The magnets of an outer-rotor motor sit in an aluminium shell, which can't carry their flux. Design the part between them.

Lengths are from the core's middle plane. The shell offers a seat of 119 mm H6, open at the minus end, with a shoulder at 15 mm that is 117 mm wide inside. Thirty arc magnets, 28 mm long and 2.5 mm thick, lie from -14 to 14. Side by side they close into a ring 113 mm across their backs, and they are glued in by hand from the minus end, so they need a stop at 14. The standing core inside is 107 mm across and must have a 0.5 mm gap all round. The gap field is about 0.8 T, and a pole is 11.3 mm wide.

Torque peaks at 12 N m, and the shell may reach 80 °C. Damp air can get in. Yearly need: 20,000.

Half of each pole's flux runs round through this ring: 5.65 mm x 0.8 T over a 3 mm wall is 1.5 T, which mild steel carries well. That wall just fits between the 113 mm magnet circle and the 119 mm seat.

A ring rolled from strip would be cheaper, but its open joint would interrupt the flux. It is turned and bored from tube in one chucking, then zinc plated against damp.

The outside is 119.09 mm h6, for a press fit of 0.046 to 0.09 mm. Aluminium outgrows steel by about 0.07 mm here between 20 and 80 °C, which takes most of the tightest grip and leaves the loosest pair 0.024 mm of play. A smooth ring could turn in a hot shell, so the lathe also knurls a band round the middle to hold the torque, 8 mm wide and raised to 119.2 mm. Over the widest seat, 119.022 mm, that is 0.178 mm cold and about 0.11 mm at 80 °C, so the crests still bite 0.05 mm deep on each side. The peak of 12 N m is 200 N at this radius, little for some 370 ridges. The knurl is straight, with a pitch of 1 mm; the program draws its band plain, at the crests. At the far end a lip 1 mm high and 1 mm long stops the magnets. It is lower than they are, so it clears the core. Chamfers of 0.4 mm lead the ring into the shell and the magnets into the ring.

The part in CadQuery (millimetres):

```python
"""Rotor back iron."""

import cadquery as cq

IRON_D, IRON_BORE, IRON_FIT, IRON_CHAMFER = 119, 113, 0.09, 0.4
IRON_KNURL_D, IRON_KNURL_W = 119.2, 8  # keeps the ring from turning when the shell is hot: straight knurl, pitch 1, drawn plain at its crests
IRON_LIP = 1  # the magnets' end stop
SHEET_T, SHEETS = 0.5, 56
STACK = SHEET_T * SHEETS
IRON_END = STACK / 2 + IRON_LIP

outer, inner, near, c = (IRON_D + IRON_FIT) / 2, IRON_BORE / 2, -STACK / 2, IRON_CHAMFER
crest, edge = IRON_KNURL_D / 2, IRON_KNURL_W / 2
half = [(outer - c, near), (outer, near + c), (outer, -edge), (crest, -edge), (crest, edge), (outer, edge),
        (outer, IRON_END - c), (outer - c, IRON_END), (inner - IRON_LIP, IRON_END),
        (inner - IRON_LIP, STACK / 2), (inner, STACK / 2), (inner, near + c), (inner + c, near)]
ring = cq.Workplane("XZ").polyline(half).close().revolve(360, (0, 0, 0), (0, 1, 0))

result = ring
```
